Job: mount the cruise motor on the blunt tail of a drone and keep its heat and screws off the tail, a printed nylon shell with a 2 mm end wall.

From the motor axis, looking forward: the tail has M3 threaded inserts 22 mm left and right, and between them an oval opening 32 mm wide and 29 mm high. The motor has four M3 threads, 3.5 mm deep, on a 19 mm circle at 45°. Its base is 29 mm across, with four round notches in its rim, above, below, left and right, that reach in to 9.6 mm from the axis. A circlip on the shaft's front end should stay reachable.

Three 2 mm leads run forward into the body, 12 mm below the axis. Their 12 × 5 mm plug is already fitted, and we want to swap motors without soldering. Air from the body should leave here, past the motor.

The motor pushes forward with up to 15 N and twists with 0.2 N m. Quantity: 30 a year.

Screwed straight to nylon, a warm motor would loosen as the plastic creeps. A plate of phenolic laminate stands heat better, insulates, and is quickly drilled and routed from sheet at this volume.

It is 3 mm thick, so an M3 × 6 screw enters the motor's 3.5 mm threads by 3 mm. The outline is a slot shape, 56 × 34 mm, which covers the tail's opening and leaves 4.3 mm of material outside each tail screw.

Thrust presses the plate against the tail. The torque puts only 0.2 / 0.044 = 4.5 N on each of the two tail screws.

Four 5.2 mm holes on a 12 mm radius let air out. The bottom one is open to the edge, so the leads slip in sideways with their plug on. A 7.5 mm centre hole gives access to the circlip.

CAD program (CadQuery, mm):

```python
"""Firewall. The origin is on the motor axis at the tail's face; x points up, y left and z aft, to the motor."""

import cadquery as cq

M3_CLEAR = 3.4
PUSH_CIRCLE = 19  # four M3 on a 19 circle
FIREWALL, FIREWALL_T, FIREWALL_SCREW_Y, FIREWALL_AIR_R, FIREWALL_AIR_D, FIREWALL_BORE = (28, 17), 3, 22, 12, 5.2, 7.5

firewall = (
    cq.Workplane("XY")
    .slot2D(2 * FIREWALL[0], 2 * FIREWALL[1], 90)
    .extrude(FIREWALL_T)
    .faces(">Z")
    .workplane(origin=(0, 0, 0))
    .hole(FIREWALL_BORE)  # clears the shaft's circlip
    .polarArray(PUSH_CIRCLE / 2, 45, 360, 4)
    .hole(M3_CLEAR)
    .polarArray(FIREWALL_AIR_R, 0, 360, 4)  # leads and cooling air
    .hole(FIREWALL_AIR_D)
    .pushPoints([(-FIREWALL_AIR_R - FIREWALL[1] / 2, 0)])  # the leads are laid in from the edge, with their plug on
    .rect(FIREWALL[1], FIREWALL_AIR_D)
    .cutThruAll()
    .pushPoints([(0, -FIREWALL_SCREW_Y), (0, FIREWALL_SCREW_Y)])
    .hole(M3_CLEAR)
)

result = firewall
```
